Inside a diffusion pump's inlet, a cold cap gives off about 24 W through a copper arm. This part takes that heat from the arm to the water-cooled wall. Datums are the pump's axis and inlet face.

- Wall: 2 mm stainless, a cone widening downward at 21.4° to the axis; inside radius 117.6 mm at 88 mm below the inlet face.
- Water tubes touch the wall's outside at 56, 74 and 91 mm below the inlet face.
- Arm: 40 mm wide, its flat face parallel to the axis at radius 97.5 mm. A vented M6 bolt at 88 mm holds it and enters this part by 8.4 mm.
- Jets are lifted out through the 193 mm inlet bore, so nothing may stand inside it.
- High vacuum, oil vapour; 400 a year.

Heat decides the material: copper, brazed over its whole back. A 15 × 50 mm flat bar is sawn off at 21.4°, so one cut makes the face that fits the cone and the square end takes the arm. No milling is needed.

The 50 mm side lies along the wall from 56 to 106 mm below the inlet, behind all three tubes. The sloping face has 15 × 50 / cos 21.4° = 805 mm². Through 2 mm of stainless, 24 W would cost about 4 K if water lay behind all of it. The tubes touch only along three lines, so the heat crowds toward them. With braze about 4 mm wide under each tube, 3 × 4 × 15 = 180 mm² carries it, and the wall costs up to about 18 K.

The square face lies at radius 97.5 mm, 1 mm behind the inlet bore, so the jets pass. The lug is 19.8 mm thick at the bolt, which leaves about 0.3 mm for the braze. The M6 hole is tapped 12 mm and drilled 14.5 mm deep, with 5 mm of copper behind it. It sits toward the thicker end. The vented bolt empties the blind hole.

The part in OpenSCAD (millimetres):

```openscad
// Cold cap lug.
// Origin: the bolt's axis on the square face, 97.5 mm from the pump's axis
// and 88 mm below the inlet face. z points outward to the wall, y away from the inlet.

$fn = 96;

INLET_T = 19;
INLET_SOCKET = 9;
BODY_R = 98.5;
BULGE_R = 129;
BULGE_NECK = 24;
BULGE_CONE = 78;
BULGE_SLOPE = atan2(BULGE_R - BODY_R, BULGE_CONE);
BULGE_Z = INLET_T - INLET_SOCKET;
TAP_DEPTH = 11;
DRILL_DEPTH = 13.5;
// brazed over its whole face, behind three turns of the water coil
LUG_W = 15;
LUG_H = 50;
LUG_SHIFT = -7;
LUG_Z = 88;
LUG_L = (LUG_Z - BULGE_Z - BULGE_NECK) * tan(BULGE_SLOPE) - 1.3;
eps = 0.01;

// Side profile: flat base, top sloped to sit on the bulge
module lug_profile() {
    low = LUG_SHIFT - LUG_H / 2;
    high = LUG_SHIFT + LUG_H / 2;
    polygon([
        [low, 0],
        [high, 0],
        [high, LUG_L + high * tan(BULGE_SLOPE)],
        [low, LUG_L + low * tan(BULGE_SLOPE)]
    ]);
}

// Blind hole up from the base
module hole(d, depth) {
    translate([0, 0, -eps])
        cylinder(d = d, h = depth + eps);
}

difference() {
    rotate([90, 0, 90])
        linear_extrude(LUG_W, center = true)
            lug_profile();
    hole(6, TAP_DEPTH + 1);
    hole(5, DRILL_DEPTH + 1);
}
```
